The right wing of a 3.2 m unmanned aircraft ends in an open sandwich shell. Something has to close it, keep rain out and finish the wing cleanly.

Requirements, from the skin's end:
- The skins are 0.3 mm thick, and bonded to each other at the trailing edge, which is 0.7 mm thick. The section there has a 180 mm chord, is 13% thick and has 1.5% camber, greatest at mid-chord.
- The last rib stands 49 mm inboard. The foam core stops there, and the space between is free.
- The wing may grow by 60 mm at most.
- The trailing edge should carry on in line.
- Air load is about 5 N at 3 g; knocks in handling and transport are worse.
- The surface is painted with the wing.
- 60 right-hand pieces a year.

The shape is doubly curved, handed and needed 60 times a year, so I sinter it in nylon and then fill and paint it. No tool is needed.

It adds 50 mm of span. The leading edge sweeps back until only 37 mm of chord is left at the end, while the trailing edge stays straight to within 3 mm.

A spigot 8 mm long plugs into the skins with a 0.1 mm bond line. It stops at 93% of the chord, where the section gets too thin to enter. The wall is about 1 mm, enough for 5 N. The rear 12% of the chord and the outermost 17 mm are solid, because those are the places that get knocked. The rear is thin as well; the outermost part tapers from about 16 mm to 5 mm.

The hollow opens inboard through the spigot, so loose powder falls out. The trailing edge is 1.1 mm thick, which a sintered edge can hold. At the joint it stands 0.2 mm proud of the skins' edge on each side, and the filler fairs that step.

The part in build123d (millimetres):

```python
"""Wing tip right. x = 0 is the outer wing's root: the skin's end lies at x = -950, and the tip ends at -1000. y runs aft and z up."""

import functools
import math
from build123d import *

GLUE = 0.1  # bond line
PANEL_LENGTH = 950
TIP_PLAN = [(950, -18, 162), (960, -9, 162), (972, 13, 162), (984, 46, 162), (994, 86, 161), (1000, 122, 159)]
SKIN = 0.3
CENTRE_CORE = 2.5
PANEL_CORE = 1.5
WING_SECTION = (0.13, 0.015)  # thickness, camber
EDGE = 1.1  # trailing edge of the fittings; a skin's two edges are bonded to each other
CENTRE_FOIL, PANEL_FOIL = ((*WING_SECTION, 2 * SKIN + GLUE, core, SKIN) for core in (CENTRE_CORE, PANEL_CORE))
FITTING_FOIL = (*WING_SECTION, EDGE)
RIB_END = 0.93
PLUG_IN = 8


def chord_at(plan, x):
    """Leading and trailing edge at a station."""
    (x0, *first), (x1, *last) = plan
    return [a + (b - a) * (x - x0) / (x1 - x0) for a, b in zip(first, last)]


def foil_point(nose, tail, foil, s, inset=0):
    """y and z on a NACA four-digit section; s runs from 1 at the upper trailing edge through 0 at the nose to -1."""
    thick, camber, edge = foil[:3]

    def outside(s):
        u, chord = s * s, tail - nose
        half = 5 * thick * chord * (0.2969 * abs(s) - 0.126 * u - 0.3516 * u**2 + 0.2843 * u**3 - 0.1036 * u**4) + edge / 2 * u
        return Vector(nose + u * chord, math.copysign(half, s) + 4 * camber * chord * u * (1 - u))

    along = (outside(s + 1e-5) - outside(s - 1e-5)).normalized()
    inner = outside(s) + Vector(along.Y, -along.X) * inset
    return inner.X, inner.Y


def foil_curve(x, nose, tail, foil, inset=0, upto=1.0):
    """The upper and the lower surface at x, from the nose as far aft as that share of the chord."""
    steps = [math.sqrt(upto) * k / 12 for k in range(12, -13, -1)]
    curve = Edge.make_spline([Vector(x, *foil_point(nose, tail, foil, s, inset)) for s in steps], parameters=list(range(25)))
    return [curve.trim(curve @ 0, nose_point := Vector(x, *foil_point(nose, tail, foil, 0, inset))), curve.trim(nose_point, curve @ 1)]


def foil_section(x, nose, tail, foil, inset=0, upto=1.0):
    upper, lower = foil_curve(x, nose, tail, foil, inset, upto)
    return Wire([upper, lower, Edge.make_line(lower @ 1, upper @ 0)])


def foil_body(plan, foil, x0, x1, inset=0, upto=1.0):
    return Solid.make_loft([foil_section(x, *chord_at(plan, x), foil, inset, upto) for x in (x0, x1)], ruled=True)


@functools.cache
def make_wing_tip_left():
    start = PANEL_LENGTH - PLUG_IN
    with BuildPart() as tip:
        add(Solid.make_loft([foil_section(*row, FITTING_FOIL) for row in TIP_PLAN]))
        add(foil_body([(start, *TIP_PLAN[0][1:]), TIP_PLAN[0]], PANEL_FOIL, start, PANEL_LENGTH, SKIN + GLUE, RIB_END))
        rows = [(start - 1, *TIP_PLAN[0][1:]), *((x - 1, nose + 1, tail) for x, nose, tail in TIP_PLAN[:-2])]
        loft([Face(foil_section(*row, PANEL_FOIL, inset, 0.88)) for row, inset in zip(rows, (1.5, 1.5, 1, 1, 1))], ruled=True, mode=Mode.SUBTRACT)
    return tip.part


shape = make_wing_tip_left()

with BuildPart() as piece:
    add(shape)
    mirror(about=Plane.YZ, mode=Mode.REPLACE)

result = piece.part
```
